We need 20 nose plates a year for a tracked carrier that pushes through brush. Heights are from the plate's lower edge and widths from its middle. Two side boxes are welded behind it, reaching 800 mm out and 173 mm up. Two headlamps centre at 612 mm out and 92 mm up; each has a 328 × 130 mm flange, a body 293 × 96 mm behind it that is pointed inboard, and M4 screws 158 mm either side of its centre. Between them, 36 upright fins guard an oil cooler. They are 5 mm thick at 21 mm pitch, with tongues from 30.2 to 184.8 mm up that enter the plate; in front they reach 208 mm up and are welded on.

The plate ties both side boxes together and takes the knocks, so it is one piece across the full 1,600 mm, laser-cut from 6 mm S235. Six millimetres also gives an M4 thread more than eight turns, so the lamps screw straight in without nuts behind.

It is 173 mm high at the boxes and rises to 225 mm in the middle. The rise leaves a 40 mm strip above the grille opening, where the fins' upper ends are welded.

The opening is 741 × 155 mm. The fin tongues span 740 × 154.6 mm, so its edges set their height and the outer two fins. Each lamp window follows the lamp's shape at 295 × 98 mm, 1 mm clear of the body all round, and stays hidden under the flange. About 95 mm of plate remains between each lamp window and the grille opening, with one lamp screw in it.

The model, in CadQuery:

```python
"""Front plate. x runs across from its middle and y up, with its lower edge at y = 600."""

import cadquery as cq

SIDES = (-1, 1)  # right, left
BODY_Y = 800
NOSE_T = 6
NOSE_BOTTOM = 600
NOSE_TOP = 773
GRILLE_TOP, GRILLE_TOP_Y, GRILLE_FOOT_Y, GRILLE_WINDOW = 825, 420, 475, (630, 785)
FINS, FIN_PITCH, FIN_T = 36, 21, 5
SEAM = 1
HEADLAMP_Y = 612
HEADLAMP_Z = 692
HEADLAMP_W = 330
HEADLAMP_H = 130
HEADLAMP_RIM = 16


def headlamp_outline(inset=0):
    """The inboard end, toward -x, is pointed."""
    x, y = HEADLAMP_W / 2 - inset, HEADLAMP_H / 2 - inset
    return (
        cq.Workplane("XY")
        .polyline([(x, -y), (x, y), (-x + 22, y), (-x, 0), (-x + 22, -y)])
        .close()
        .extrude(NOSE_T / 2, both=True)
        .edges("|Z and >X").fillet(8)
        .edges("|Z").filter(lambda e: abs(e.Center().x - (-x + 22)) < 0.01).fillet(12)
        .edges("|Z and <X").fillet(30)
    )


HEADLAMP_SCREWS = [(s * (HEADLAMP_W / 2 - HEADLAMP_RIM / 2 + 1), 0) for s in SIDES]

half = [(BODY_Y, NOSE_BOTTOM), (BODY_Y, NOSE_TOP), (GRILLE_FOOT_Y, NOSE_TOP), (GRILLE_TOP_Y, GRILLE_TOP)]
window = headlamp_outline(HEADLAMP_RIM).translate((HEADLAMP_Y, HEADLAMP_Z, 0))
front = (
    cq.Workplane("XY")
    .polyline(half + [(-y, z) for y, z in half[::-1]])
    .close()
    .pushPoints([(0, sum(GRILLE_WINDOW) / 2)])
    .rect((FINS - 1) * FIN_PITCH + FIN_T + SEAM, GRILLE_WINDOW[1] - GRILLE_WINDOW[0])
    .pushPoints([(s * HEADLAMP_Y + x, HEADLAMP_Z + y) for s in SIDES for x, y in HEADLAMP_SCREWS])
    .circle(4 / 2)
    .extrude(NOSE_T / 2, both=True)
    .cut(window)
    .cut(window.mirror("YZ"))
)

result = front
```
